Between its two wheels a track chain needs something to run on when a rock pushes it inward, and something to keep it from wandering sideways. Please design that wear block.

It stands on an aluminium bar whose flat top is our datum. The bar is 98 mm long in the chain's direction, waisted to 61 over the middle 36 mm of its width, and has two M6 threads on the chain's centreline, 31 apart. The chain has two rows of link plates, each 12 thick, with a 26 mm gap between the rows. Their lower edges pass 26.6 above the bar. The chain's pins stick out to 28 mm from the centreline, and their undersides pass at 36.6.

Worst load is 8.5 kN at 0.1 m/s, with sand and sea water as the only lubricant. Sixteen a year.

Acetal slides on steel without grease and hardly swells in water, and sixteen blocks a year are quickly milled from plate.

The block is 61 × 70 mm and 26 high, so the links pass 0.6 mm above it where the chain runs at its full height. But a taut chain of 90 mm pitch drops by up to 7 mm as it leaves a ten-tooth sprocket, and by about 2 to 5 mm here. So the links ride on the block even without a rock, and it wears whenever the track runs. At worst 8.5 kN rests on two strips of about 12 × 57 mm, or 6 MPa. Both cross edges have 2 mm chamfers, so that links ride on.

Two lips guide the links with 2 mm of play on each side. They are 8 mm thick, 45 mm long and 9 mm high. The height is set by the pins: these pass 1.6 mm over the lips where the chain runs at its full height, but only 1 mm over them where the links ride on the block. Once the running face has worn by about 1 mm the pins begin to rub, and the block is due.

Acetal creeps under a screw head. So the holes are 9 mm, for flanged steel sleeves 18 mm long that take the screws' clamp, and 15 mm counterbores, 8 deep, hide the heads.

The part in CadQuery (millimetres):

```python
"""Slide. Bears the chain between the wheels, and guides it sideways.

z = 0 is the bar's flat top; x runs along the chain from the sprocket's axis, and y = 0 is the chain's centreline.
"""

import math
import cadquery as cq

LINK = 90
SPROCKET_Z = 10
PITCH_R = LINK / 2 / math.sin(math.pi / SPROCKET_Z)
LINK_H = 34
LINK_GAP = 26
LINK_T = 12
TIE_Y = 92
TIE_T = 20
TIE_WAIST = (143, 204)
SLIDE_SCREWS = (158, 189)
SLIDE_LIP, SLIDE_PLAY = (45, 8, 9), 2  # the lips that guide the links
LIMITER = dict(d=9, long=18, flange=14)  # sleeves that take the screws' preload in the slides
SIDES = (-1, 1)

SLIDE_T = round(PITCH_R - LINK_H / 2 - TIE_Y - TIE_T / 2 - 0.6)

(x0, x1), (long, thick, high) = TIE_WAIST, SLIDE_LIP
half = LINK_GAP / 2 + LINK_T + SLIDE_PLAY + thick
top = cq.Workplane("XY", origin=(0, 0, SLIDE_T))

slide = (
    cq.Workplane("XY")
    .center((x0 + x1) / 2, 0)
    .box(x1 - x0, 2 * half, SLIDE_T, centered=(True, True, False))
    .faces(">Z")
    .edges("|Y")
    .chamfer(2)
    .copyWorkplane(top)
    .pushPoints([((x0 + x1) / 2, s * (half - thick / 2)) for s in SIDES])
    .slot2D(long, thick)
    .extrude(high)
    .copyWorkplane(top)
    .pushPoints([(x, 0) for x in SLIDE_SCREWS])
    .cboreHole(LIMITER["d"], LIMITER["flange"] + 1, SLIDE_T - LIMITER["long"])
)

result = slide
```
